The carriage crosses a desktop mill on two level rods and carries an upright tool slide. Take x from its middle plane, y from the machine's front, z from the bench, in mm. The rods are 12 mm at y 131 and 15 mm at y 249, both at z 148; their bushes need 16 and 21 mm seats. The slide runs 61 mm on two 10 mm rods, 155 long, standing at x ±34.5, y 213 from z 145.5. Its 7 mm hexagonal driving arm points rearward at x 0, z 248 when raised. Two rope pulleys on M3 screws sit at x ±31, z 165, with their rope at y 264. The slide's motor unit bolts to a plane at y 238, at x/z 19/274, 28/227 and 21/234. The same plane takes the return pulley of the slide's rope (M3, 15/172 and 15/189), the slide's home switch (M2, -11.75/262.9 and -2.25/262.9), a cable connector (M3, -30/238) and two posts of a cover (M4, ±33/192). The cover is 1.5 mm thick and has two more M3 screws at y 235, one into the top at x 18 and one into the left side at z 215; the top one's head must stay within z 305. The home switch of the crossing is struck at x 12, z 156, from y 279 rearward. The tool head, 53.6 mm wide, dips between the two level rods. The tool at y 184 reaches down to z 73 and sees 70 N. Work passes below z 133.5, and end stops leave 86 mm of width. Build rate: 2,000 yearly.

Two sets of guides at right angles must keep their relation, so I make the carriage in one piece. Cut from solid it would start as a 6.2 kg block. At 2,000 a year a die casting in A380 is the better route, with only fits and screw holes machined.

It is 85 mm wide. The rear seat runs right through and takes a bush at each end, 70 mm between centres. A 70 N side force acts 80 mm ahead of the rope, so each rear bush sees 70 × 80 / 70 = 80 N level. With the tool down at z 73 the force also acts 92 mm below the rope, which adds 70 × 92 / 70 = 92 N upright. Together that is √(80² + 92²) = 122 N on each, or 0.54 N/mm² on a 15 × 15 mm bush, which is light for sintered bronze. The front rod has one bush at mid-width, pressed to a shoulder, which avoids a fourth fit.

A 6 mm upright rises behind the slide, with a slot at least 10 mm wide for the arm. Feet and top lugs hold the slide's rods at both ends. The right foot hole is a press fit. The left rod's holes are 10.3 mm, so the slide can place that rod before it is bonded.

Cored pockets keep the walls even, and drafted, ribbed bosses carry the pulleys.

The model, in build123d:

```python
"""Carriage. Two bushes guide it on the rear rod, beside the rope. The one on the front rod is pressed down a relieved bore to a shoulder."""

import math
from build123d import *

HEIGHT = 305
WORK_H = 60.5
Z_TRAVEL = WORK_H + 0.5  # from just over the tallest work down to the plate
PANEL_T = 1.5
CLEAR = {2: 2.4, 2.2: 2.6, 2.9: 3.4, 3: 3.4, 4: 4.5, 5: 5.5}  # clearance holes by screw
PITCH = {2: 0.4, 3: 0.5, 4: 0.7, 5: 0.8}  # ISO coarse threads
LEAD_IN, SUNK_HEAD = 0.4, 6.8  # the countersink takes ISO 10642 M3
Z_ROD_PLAY = 0.02
BUSH_SEATS = {10: 14, 12: 16, 15: 21}  # H7, by rod; ISO 2795 bushes, which are sold oversize to be pressed in
BUSH_L = {10: 10, 12: 20, 15: 15}
TIGHT = 0.02  # of the right slide rod in its foot hole
BEAM_Z = 153
X_ROD_Z, FRONT_ROD_Y, REAR_ROD_Y, FRONT_ROD_D, REAR_ROD_D = 148, 131, 249, 12, 15
CARRIAGE_X, FRONT_SLEEVE_R, REAR_SLEEVE_R = 42.5, 11, 13.5
WINDOW_Y = 144
WINDOW = [(26.5, WINDOW_Y), (26.5, 165), (29, 168), (29, 194), (27.5, 200), (27.5, 231)]  # x, y of its right half
UPRIGHT_Y, UPRIGHT_T = 232, 6
UPRIGHT_BACK, UPRIGHT_MID = UPRIGHT_Y + UPRIGHT_T, UPRIGHT_Y + UPRIGHT_T / 2
UPRIGHT_TOP = HEIGHT - 2.4 - PANEL_T  # under the cover and its screw's head
LUG_X, LUG_Y, LUG_Z = 28, 205, 288
LUG_SCREW_Z = (LUG_Z + UPRIGHT_TOP) / 2
LUG_POCKET_Y = 223
TOP_SCREW_X, SIDE_SCREW_Z = 18, 215
HOOD_POSTS = [(x, 192) for x in (-33, 33)]
FINGER_X, FINGER_END = 12, 282  # strikes the X home switch
Z_ROD_D = 10
Z_ROD_X = 34.5
Z_ROD_Y = 213
Z_ROD_FOOT = 145.5
Z_FLOAT_HOLE = 10.3  # for the left rod, in foot and lug: the slide's bushes give it its place, and retaining compound keeps it there
ARM_Z = 248
ARM_AF = 7
STRIKER_TOP = ARM_Z + ARM_AF / 2 + 2.5
ROPE_R = 7.95
DRIVE_REACH = 29
ROPE_PLANE = -41
DRIVE_SCREWS = [(2, -22), (-45, -13), (-38, -20)]  # y, z on the bracket's web
IDLER_LIFT = 2.5
IDLER_SCREWS = (-1, -18)
IDLER_ROW = 10
BRACKET_LIFT = 5
X_ROPE_Y, X_ROPE_Z, PULLEY_X = 264, 173, 31
PULLEY_Z = X_ROPE_Z - ROPE_R
Z_DRUM_Z = 272
Z_IDLER_Z = 171
JUNCTION = (-30, 238)  # x, z on the back of the upright
SWITCH_HOLES = (-4.75, 4.75)
SWITCH_HINGE = (-8.6, 7.6)
SWITCH_LEVER = 16
SWITCH_PRESSED = 4.1
SWITCH_REACH = SWITCH_HINGE[1] + SWITCH_LEVER * math.sin(math.radians(SWITCH_PRESSED)) + 0.16  # from its holes to what holds the lever pressed
X, Y, Z = Vector(1, 0, 0), Vector(0, 1, 0), Vector(0, 0, 1)
ON_BASE = (Align.CENTER, Align.CENTER, Align.MIN)


def frame(origin, z_dir, x_dir=None):
    """A place given by its origin and its axes."""
    return Plane(origin, x_dir or (Y if abs(Vector(z_dir).X) > 0.9 else X), z_dir).location


Z_DRIVE = frame((-ROPE_PLANE, UPRIGHT_BACK + DRIVE_REACH, Z_DRUM_Z), X, Y)
Z_IDLER_BRACKET = frame((BRACKET_LIFT, UPRIGHT_BACK, Z_IDLER_Z), -X, Y)
Z_SWITCH = frame((-7, UPRIGHT_BACK, STRIKER_TOP + SWITCH_REACH), Y, X)


def point(place, x=0, y=0, z=0):
    return (place * Pos(x, y, z)).position


def way(place, direction):
    return point(place, *direction) - place.position


def web_screws(drive):
    return [point(drive, -DRIVE_REACH, y, z) for y, z in DRIVE_SCREWS]


def bracket_screws(bracket):
    return [point(bracket, 0, y, -IDLER_ROW) for y in IDLER_SCREWS]


def switch_screws(switch):
    return [point(switch, x) for x in SWITCH_HOLES]


def outline(points, radius=0):
    with BuildSketch() as sketch:
        Polygon(*points, align=None)
        if radius:
            fillet(sketch.vertices(), radius)
    return sketch.sketch


def rectangle(u0, u1, v0, v1, radius=0):
    return outline([(u0, v0), (u1, v0), (u1, v1), (u0, v1)], radius)


def slot(u, v, length, width, turn=0):
    with BuildSketch() as sketch:
        with Locations((u, v)):
            SlotOverall(length, width, rotation=turn)
    return sketch.sketch


def disc(u, v, d):
    with BuildSketch() as sketch:
        with Locations((u, v)):
            Circle(d / 2)
    return sketch.sketch


def prism(plane, sketch, length, mode, taper):
    """Extrudes along the plane's normal, or against it if the length is negative; a positive taper narrows it."""
    face, direction = plane * sketch.face(), plane.z_dir * math.copysign(1, length)
    if not taper:
        return extrude(face, amount=abs(length), dir=direction, mode=mode)
    with BuildPart(mode=Mode.PRIVATE) as drafted:
        extrude(face, amount=abs(length), dir=direction)
        draft([f for f in drafted.faces() if abs(f.normal_at().dot(direction)) < 0.5], Plane(plane.origin, z_dir=direction), taper)
    return add(drafted.part, mode=mode)


def along_x(sketch, x0, x1, mode=Mode.ADD, taper=0):
    """Extrudes a sketch in y and z."""
    prism(Plane.YZ.offset(x0), sketch, x1 - x0, mode, taper)


def along_y(sketch, y0, y1, mode=Mode.ADD, taper=0):
    """Extrudes a sketch in x and z."""
    prism(Plane.XZ.offset(-y0), sketch, y0 - y1, mode, taper)


def along_z(sketch, z0, z1, mode=Mode.ADD, taper=0):
    """Extrudes a sketch in x and y."""
    prism(Plane.XY.offset(z0), sketch, z1 - z0, mode, taper)


def turned(profile, mode=Mode.ADD, place=Location()):
    """Revolves a list of (radius, z) about the z of a place."""
    revolve(place * (Plane.XZ * outline(profile).face()), Axis(place.position, way(place, Z)), mode=mode)


def holes(points, direction, d, deep):
    with Locations(*[frame(p, direction) for p in points]):
        Cylinder(d / 2, deep, align=ON_BASE, mode=Mode.SUBTRACT)


def blind_threads(points, direction, d, deep):
    """Tapped holes, with the tap drill's run and point below the thread."""
    core, drilled = (d - PITCH[d]) / 2, deep + 3 * PITCH[d]
    for p in points:
        turned([(0, 0), (d / 2, 0), (d / 2, deep), (core, deep), (core, drilled), (0, drilled + 0.6 * core)], Mode.SUBTRACT, frame(p, direction))


def blind_hole(at, direction, d, deep):
    """It ends in the drill's point."""
    turned([(0, 0), (d / 2, 0), (d / 2, deep), (0, deep + 0.3 * d)], Mode.SUBTRACT, frame(at, direction))


def seat(at, direction, d, length):
    """A through bore with a lead-in at both ends."""
    r = d / 2
    turned([(0, 0), (r + LEAD_IN, 0), (r, LEAD_IN), (r, length - LEAD_IN), (r + LEAD_IN, length), (0, length)], Mode.SUBTRACT, frame(at, direction))


def mirrored(half):
    """The whole of a symmetric outline, from its right half."""
    return half + [(-u, v) for u, v in half[::-1]]


PULLEY_SEAT = X_ROPE_Y - IDLER_LIFT
DECK_Z = X_ROD_Z + FRONT_SLEEVE_R + 1  # the arms rise this far by their draft
SIDE_CORES = [(FRONT_ROD_Y, X_ROD_Z, 15.4), (REAR_ROD_Y, X_ROD_Z, 20.4), (UPRIGHT_MID + 1.5, X_ROD_Z + 8.5, 5), (UPRIGHT_MID + 1.5, X_ROD_Z - 8.5, 5)]  # y, z, diameter


def carriage_casting():
    """As die cast. The die opens along y; slides form the sides, the top and the underside."""
    z, front, rear = X_ROD_Z, FRONT_SLEEVE_R, REAR_SLEEVE_R
    with BuildPart() as casting:
        with BuildSketch(Plane.YZ) as profile:
            with BuildLine():
                ThreePointArc((FRONT_ROD_Y, z + front), (FRONT_ROD_Y - front, z), (FRONT_ROD_Y, z - front))
                Polyline((FRONT_ROD_Y, z - front), (UPRIGHT_Y, z - front - 1), (UPRIGHT_Y, z - rear - 0.1), (UPRIGHT_BACK, z - rear - 0.2), (REAR_ROD_Y, z - rear))
                ThreePointArc((REAR_ROD_Y, z - rear), (REAR_ROD_Y + rear, z), (REAR_ROD_Y, z + rear))
                Polyline((REAR_ROD_Y, z + rear), (UPRIGHT_BACK, z + rear + 0.2), (UPRIGHT_BACK, UPRIGHT_TOP), (UPRIGHT_Y, UPRIGHT_TOP), (UPRIGHT_Y, DECK_Z), (FRONT_ROD_Y, z + front))
            make_face()
            fillet(profile.vertices().sort_by_distance((UPRIGHT_BACK, z + rear))[0], 1)
        extrude(amount=CARRIAGE_X, both=True)
        along_y(rectangle(FINGER_X - 3.5, FINGER_X + 0.5, BEAM_Z + 1.8, z + rear - 0.5), REAR_ROD_Y + 2, FINGER_END, taper=1)
        along_z(outline(mirrored(WINDOW), 3), DECK_Z + 0.1, z - rear - 1, Mode.SUBTRACT, taper=-1)
        along_y(slot(0, ARM_Z - Z_TRAVEL / 2, Z_TRAVEL + 12, 10, 90), UPRIGHT_BACK, UPRIGHT_Y, Mode.SUBTRACT, taper=-3)
        for side in (-1, 1):
            x, inner, outer = side * Z_ROD_X, side * (max(WINDOW)[0] + 3), side * (CARRIAGE_X - 3)
            along_x(outline([(UPRIGHT_Y, LUG_Z), (UPRIGHT_Y, UPRIGHT_TOP), (LUG_Y, UPRIGHT_TOP), (LUG_Y, LUG_Z + 0.3)]), side * (LUG_X - 0.5), side * CARRIAGE_X)
            along_z(outline([(side * (LUG_X - 0.5), UPRIGHT_Y), (side * (LUG_X - 1), LUG_Y - 1), (side * LUG_X, LUG_Y - 1)]), LUG_Z - 1, UPRIGHT_TOP, Mode.SUBTRACT)
            along_y(outline([(side * (CARRIAGE_X - 1.2), UPRIGHT_TOP), (side * CARRIAGE_X, UPRIGHT_TOP), (side * CARRIAGE_X, UPRIGHT_TOP - 1.2)]), LUG_Y, UPRIGHT_BACK, Mode.SUBTRACT)
            # cored pockets and holes
            along_y(rectangle(x - 4, x + 4, LUG_SCREW_Z - 4, LUG_SCREW_Z + 4, 1.5), UPRIGHT_BACK, LUG_POCKET_Y, Mode.SUBTRACT, taper=2)
            for y0, y1 in ((WINDOW_Y + 1, Z_ROD_Y - 8.5), (Z_ROD_Y + 8.5, UPRIGHT_Y - 0.5)):
                along_z(rectangle(min(inner, outer), max(inner, outer), y0, y1, 2), z - front - 1.2, z + front - 3, Mode.SUBTRACT, taper=2)
            along_z(disc(x, Z_ROD_Y, 8.6), z - front - 1.2, DECK_Z, Mode.SUBTRACT, taper=1.5)
            along_z(disc(x, Z_ROD_Y, 9.2), UPRIGHT_TOP, LUG_Z - 0.1, Mode.SUBTRACT, taper=1.5)
            for core_y, core_z, d in SIDE_CORES:
                along_x(disc(core_y, core_z, d), side * CARRIAGE_X, 0, Mode.SUBTRACT, taper=1.5)
            # a ribbed boss for each pulley of the X rope
            along_y(disc(side * PULLEY_X, PULLEY_Z, 8.4), UPRIGHT_BACK, PULLEY_SEAT, taper=1.5)
            along_y(rectangle(side * PULLEY_X - 3, side * PULLEY_X + 3, z + rear - 2, PULLEY_Z), UPRIGHT_BACK, PULLEY_SEAT - 1, taper=1.5)
    return casting.part


def upright_threads():
    """The tapped holes that pass through the upright: place on its back, and thread."""
    posts = [(Vector(x, UPRIGHT_BACK, z), d) for (x, z), d in [(JUNCTION, 3)] + [(post, 4) for post in HOOD_POSTS]]
    return posts + [(p, 3) for p in bracket_screws(Z_IDLER_BRACKET)] + [(p, 2) for p in switch_screws(Z_SWITCH)]


FRONT_RELIEF, FRONT_SHOULDER = BUSH_SEATS[FRONT_ROD_D] + 0.4, CARRIAGE_X + BUSH_L[FRONT_ROD_D] / 2
Z_FOOT_HOLE = Z_ROD_D - Z_ROD_PLAY - TIGHT

with BuildPart() as carriage:
    add(carriage_casting())
    r, relief, mouth = BUSH_SEATS[FRONT_ROD_D] / 2, FRONT_RELIEF / 2, FRONT_SHOULDER - BUSH_L[FRONT_ROD_D]
    turned([(0, 0), (relief + LEAD_IN, 0), (relief, LEAD_IN), (relief, mouth), (r, mouth + 0.1), (r, FRONT_SHOULDER), (0, FRONT_SHOULDER)],
           Mode.SUBTRACT, frame((CARRIAGE_X, FRONT_ROD_Y, X_ROD_Z), -X))
    seat((-CARRIAGE_X, REAR_ROD_Y, X_ROD_Z), X, BUSH_SEATS[REAR_ROD_D], 2 * CARRIAGE_X)
    for side, lug_hole, foot_hole in ((-1, Z_FLOAT_HOLE, Z_FLOAT_HOLE), (1, Z_ROD_D, Z_FOOT_HOLE)):
        r, deep = lug_hole / 2, UPRIGHT_TOP - LUG_Z
        turned([(0, 0), (r + LEAD_IN, 0), (r, LEAD_IN), (r, deep), (0, deep)], Mode.SUBTRACT, frame((side * Z_ROD_X, Z_ROD_Y, UPRIGHT_TOP), -Z))
        blind_hole((side * Z_ROD_X, Z_ROD_Y, DECK_Z), -Z, foot_hole, DECK_Z - Z_ROD_FOOT)
        holes([(side * Z_ROD_X, LUG_POCKET_Y, LUG_SCREW_Z)], -Y, 3, LUG_POCKET_Y - Z_ROD_Y)
        blind_threads([(side * PULLEY_X, PULLEY_SEAT, PULLEY_Z)], -Y, 3, 7)
    for p, d in upright_threads():
        holes([p], -Y, d, UPRIGHT_T)
    with Locations(*[frame(p - UPRIGHT_T * Y, -Y) for p in web_screws(Z_DRIVE)]):
        CounterSinkHole(CLEAR[3] / 2, SUNK_HEAD / 2, UPRIGHT_T, 90)
    blind_threads([(TOP_SCREW_X, UPRIGHT_MID, UPRIGHT_TOP)], -Z, 3, 7)
    blind_threads([(-CARRIAGE_X, UPRIGHT_MID, SIDE_SCREW_Z)], X, 3, 7)

result = carriage.part
```
